A walking robot watches the floor ahead with a depth camera at its pelvis, and this housing holds the camera on the front of the torso cover. The datum is the centre of a 10 mm cable hole in the cover's face: the camera, 80 mm wide, 14 high and 18 deep with rounded ends, looks straight ahead with its front 33 mm before the datum, and needs a free view 90° wide and 60° high. From 20 mm below the datum the cover ends, and a cable guard stands there with its front 13 mm behind the datum; the robot works indoors, visitors may bump the housing, and fifty are needed a year.

The camera's position sets the form: a wedge 112 mm wide that stands about 45 mm off the cover and shields the lenses from knocks. It is sintered in PA12 and painted, since its facets, pocket and hollow back would otherwise need a costly mould.

The camera slides in from the front to the floor of an 80.6 × 14.6 mm pocket and is glued. Sintering can leave the pocket 0.3 mm too small, so with only 0.2 mm of play in all the camera might not go in; the 0.6 mm here leaves it at least 0.3 mm. Paint would narrow the pocket further, so it is masked for painting. A 10 mm hole in that floor meets the one in the cover. The lenses lie about 9 mm behind the front face. A recess 20 mm high opens the view to at least 40° up and down, and it runs out at both sides, so nothing blocks the width.

Above the camera the back is hollowed, which saves powder and weight and stays open for cleaning. The rest of the back follows the cover less 0.1 mm for glue, except at the sides: at the camera's height the outer 10 mm on each side is flat and stands up to 15 mm off the cover, which curves away there. Below the cover's edge it stays about 12 mm clear of the cable guard.

CAD program (CadQuery, mm):

```python
"""Pelvis nose, in the robot's coordinates: it faces -y, z is the height over the floor, and the brief's datum is at (0, -85, 950)."""

import math
import cadquery as cq

GLUE = 0.1
TORSO_ROWS = [(930, -56, 56, -84, 84, 2.8, 3), (965, -72, 72, -86, 90, 2.8, 3), (1000, -102, 102, -88, 98, 2.8, 3), (1030, -119, 119, -90, 106, 2.8, 3), (1060, -122, 122, -92, 111, 2.8, 3),
              (1137, -116, 116, -94, 118, 2.8, 3), (1205, -124, 124, -97, 124, 3, 3), (1240, -130, 130, -100, 126, 3.1, 3), (1283, -132, 132, -104, 126, 3.2, 3), (1330, -132, 132, -104, 122, 3.2, 3),
              (1370, -130, 130, -96, 110, 3.2, 3), (1396, -125, 125, -81, 92, 3.2, 3), (1410, -116, 116, -67, 78, 3.2, 3), (1417, -102, 102, -52, 64, 3.2, 3)]
NOSE_SLOT_Z = 950
PELVIS_NOSE = [(30, -93, 1020), (29, -112, 1002), (40, -130, 969), (40, -123, 929), (38, -100, 917), (51, -86, 993), (56, -72, 962), (56, -72, 925), (30, -72, 1015)]


def both(points):
    """The points and their mirror images across x = 0."""
    return [(s * p[0], *p[1:]) for p in points for s in ((1, -1) if p[0] else (1,))]


def running(lengths):
    """The running total of the lengths, from 0."""
    run = [0]
    for length in lengths:
        run.append(run[-1] + length)
    return run


def smooth(rows, z):
    """The row at z, on curves that pass through the given rows and never overshoot them."""
    k = min(max(sum(r[0] <= z for r in rows) - 1, 0), len(rows) - 2)
    rates = [[(v - u) / (b[0] - a[0]) for u, v in zip(a, b)] for a, b in zip(rows, rows[1:])]
    slopes = [rates[0], *([2 * p * q / (p + q) if p * q > 0 else 0 for p, q in zip(a, b)] for a, b in zip(rates, rates[1:])), rates[-1]]
    h = rows[k + 1][0] - rows[k][0]
    t = (z - rows[k][0]) / h
    return [(1 + 2 * t) * (1 - t) ** 2 * a + t * (1 - t) ** 2 * h * p + t * t * (3 - 2 * t) * b + t * t * (t - 1) * h * q for a, b, p, q in zip(rows[k], rows[k + 1], slopes[k], slopes[k + 1])]


def stations(rows, step):
    """Heights at even steps along the surface."""
    fine = [smooth(rows, rows[0][0] + (rows[-1][0] - rows[0][0]) * k / 400) for k in range(401)]
    run = running(math.hypot(b[0] - a[0], max(abs(v - u) for u, v in zip(a[1:5], b[1:5]))) for a, b in zip(fine, fine[1:]))
    count = min(max(round(run[-1] / step), 8), 36)
    return [smooth(list(zip(run, (r[0] for r in fine)))[::10], run[-1] * k / count)[1] for k in range(count + 1)]


def section(z, x0, x1, y0, y1, front, back):
    """An outline that is widest at y = 0: fullness 2 is an ellipse, 6 nearly square."""
    x, half, edges = (x0 + x1) / 2, (x1 - x0) / 2, []
    for depth, power in ((y0, front), (y1, back)):
        turns = [k * math.pi / 200 for k in range(201)]
        fine = [cq.Vector(x + half * math.copysign(abs(math.cos(t)) ** (2 / power), math.cos(t)), depth * abs(math.sin(t)) ** (2 / power) * (0 < k < 200), z) for k, t in enumerate(turns)]
        run = running((b - a).Length for a, b in zip(fine, fine[1:]))
        points = [fine[0]]
        for k in range(1, 14):
            s = run[-1] * k / 14
            i = sum(r <= s for r in run) - 1
            points.append(fine[i] + (fine[i + 1] - fine[i]) * ((s - run[i]) / (run[i + 1] - run[i])))
        points.append(fine[-1])
        ways = [cq.Vector(0, math.copysign(run[-1] / 14, way * depth), 0) for way in (1, -1)]
        edges.append(cq.Edge.makeSpline(points, tangents=ways, parameters=list(range(15)), scale=False))
    return cq.Wire.assembleEdges(edges)


def inset(rows, wall):
    """Rows moved in by wall, square to the surface."""
    near = [(rows[max(k - 1, 0)], rows[min(k + 1, len(rows) - 1)]) for k in range(len(rows))]
    return [(r[0], *(r[i] + wall * min(math.hypot(1, (b[i] - a[i]) / (b[0] - a[0])), 4) * (1 if i % 2 else -1) for i in range(1, 5)), *r[5:]) for r, (a, b) in zip(rows, near)]


def sculpt(rows, wall):
    """The smooth room inside rows with a wall, open at both ends; a negative wall grows it."""
    rows, past = inset(rows, wall), math.copysign(0.5, wall)
    rows = [(rows[0][0] - past, *rows[0][1:]), *rows[1:-1], (rows[-1][0] + past, *rows[-1][1:])]
    return cq.Solid.makeLoft([section(*smooth(rows, z)) for z in stations(rows, 14)])


def gem(points):
    """The faceted solid that wraps the points."""
    points = [cq.Vector(*p) for p in points]
    triples = [(a, b, c) for i, a in enumerate(points) for j, b in enumerate(points[:i]) for c in points[:j]]
    faces = {}
    for a, b, c in triples:
        normal = (b - a).cross(c - a)
        if normal.Length < 1e-6:
            continue
        normal = normal.normalized()
        heights = [(p - a).dot(normal) for p in points]
        if max(heights) > 1e-6 and min(heights) < -1e-6:
            continue  # points on both sides: not a facet
        flat = tuple(i for i, h in enumerate(heights) if abs(h) < 1e-6)
        if flat in faces:
            continue
        middle = (a + b + c) * (1 / 3)
        u = (a - middle).normalized()
        v = normal.cross(u)
        corners = sorted((points[i] for i in flat), key=lambda p: math.atan2((p - middle).dot(v), (p - middle).dot(u)))
        faces[flat] = cq.Face.makeFromWires(cq.Wire.makePolygon(corners, close=True))
    return cq.Solid.makeSolid(cq.Shell.makeShell(list(faces.values())))


nose = (
    cq.Workplane(obj=gem(both(PELVIS_NOSE)))
    .union(cq.Workplane(obj=gem(both([(16, -99, 1021), (17, -119, 1004), (17, -130, 984), (19, -100, 982), (18, -94, 1015)]))))
    .cut(cq.Workplane(obj=gem(both([(25, -90, 1012), (25, -109, 1000), (36, -125, 969), (36, -124, 961), (44, -80, 961), (44, -80, 990)]))))
)

# the camera's pocket, masked for painting
pocket = cq.Workplane("XZ", origin=(0, -100, NOSE_SLOT_Z)).rect(80.6, 14.6).extrude(40).edges("|Y").fillet(6.5)
bore = cq.Workplane("XZ", origin=(0, -101, NOSE_SLOT_Z)).circle(5).extrude(-30)
recess = cq.Workplane("XZ", origin=(0, -121, NOSE_SLOT_Z)).rect(90, 20).extrude(19).edges("|Y").fillet(8)
nose = nose.cut(pocket).cut(bore).cut(recess)

# leaves a bond line to the torso shell
nose = nose.cut(cq.Workplane(obj=sculpt(TORSO_ROWS, -GLUE)))
nose = nose.cut(cq.Workplane("XY").box(120, 84.5, 31, centered=False).translate((-60, -84.5, 900)))

result = nose
```
